Where two sheet covers of a robot track meet, something must hold their ends up over the moving carriage. Take the inner face of the bed's side wall as datum, and the wall's top edge as zero height. The covers' undersides lie at 180.5 mm. Their M5 screws come down at 42 and 94 mm inward, 20 mm either side of the seam. The wall is 8 mm thick and has two holes for countersunk M6 screws, put in from outside, 20 mm below its top edge and 20 mm either side of the seam.

The carriage passes beneath at up to 152 mm. The covers' free edge is 160 mm inward, and its lip hangs down to a height of 160 mm, 8 mm above the carriage. Allow for about 5 kg of cover and a hand leaning on the inner end with 100 N. Quantity: 360 a year.

One bent strip does it: an upright leg behind the wall and a top leg reaching inward. It is laser-cut from 5 mm S235, folded once, tapped and powder coated. At 5 mm the sheet holds its own M5 and M6 threads, so no nuts are needed where no hand reaches.

The upright laps 35 mm behind the wall. The top leg reaches 152 mm in, short of the covers' free edge, and its underside lies at 175.5 mm, 23 mm above the carriage.

The strip is 70 mm wide, enough for screws 40 mm apart with 15 mm beside each. A 100 N push at the inner end and 50 N of cover halfway bend it with 100 × 150 + 50 × 75 = 18,750 N mm. At the row of M6 holes the section modulus is 58 × 5² / 6 = 242 mm³, so that is about 78 MPa. The end sags some 4.6 mm: 3.7 mm from the upright's bending and 0.9 mm from the top leg's own. The covers' lip, just beyond it, comes down some 5 mm of its 8 mm, so it still clears the carriage by about 3 mm.

CAD program (FreeCAD, mm):

```python
"""Cover post. x = 0 is the wall's inner face, with -X inward, and y = 0 the seam; z = 0 is the covers' underside, 180.5 mm above the wall's top edge."""

import FreeCAD as App
import Part
from FreeCAD import Vector

BED_Z = 35  # underside
PLATE_T = 8  # the bed's side wall
SIDE_X = 520  # outer face
FLOOR_Z = 230
FLOOR_T = 10  # the bed's floor, whose underside is level with the wall's top edge
SIDE_H = FLOOR_Z - FLOOR_T - BED_Z
STOUT_T = 5
COVER_T = 1.5
COVER_Z = 402
COVER_SCREW_XS, COVER_SCREW_END = (418, 470), 20
POST_W, POST_LAP, POST_X, POST_SCREW_Z = 70, 35, 360, 200
SIDES = (1, -1)
PX = Vector(1, 0, 0)
PZ = Vector(0, 0, 1)
POST_END = POST_X - SIDE_X + PLATE_T
POST_FOOT = BED_Z + SIDE_H - POST_LAP - COVER_Z + COVER_T
POST_TAPS = [Vector(x - SIDE_X + PLATE_T, s * COVER_SCREW_END, 0) for x in COVER_SCREW_XS for s in SIDES]
POST_HOLES = [Vector(0, s * COVER_SCREW_END, POST_SCREW_Z - COVER_Z + COVER_T) for s in SIDES]


def bend_radius(thickness):
    return thickness if thickness < 6 else 1.5 * thickness


def fillet_corner(shape, x, z, radius):
    """Round the edge along Y that passes through x, z."""
    middle = Vector(x, 0, z)
    edges = [e for e in shape.Edges if e.CenterOfMass.distanceToPoint(middle) < 0.01]
    return shape.makeFillet(radius, edges)


section = [
    (POST_END, 0),
    (0, 0),
    (0, POST_FOOT),
    (-STOUT_T, POST_FOOT),
    (-STOUT_T, -STOUT_T),
    (POST_END, -STOUT_T),
]
points = [Vector(x, -POST_W / 2, z) for x, z in section]
post = Part.Face(Part.makePolygon(points + points[:1])).extrude(Vector(0, POST_W, 0))
post = fillet_corner(post, -STOUT_T, -STOUT_T, bend_radius(STOUT_T))
post = fillet_corner(post, 0, 0, bend_radius(STOUT_T) + STOUT_T)

holes = [Part.makeCylinder(5 / 2, STOUT_T, point, -PZ) for point in POST_TAPS]
holes += [Part.makeCylinder(6 / 2, STOUT_T, point, -PX) for point in POST_HOLES]

result = post.cut(holes)
Part.show(result)
```
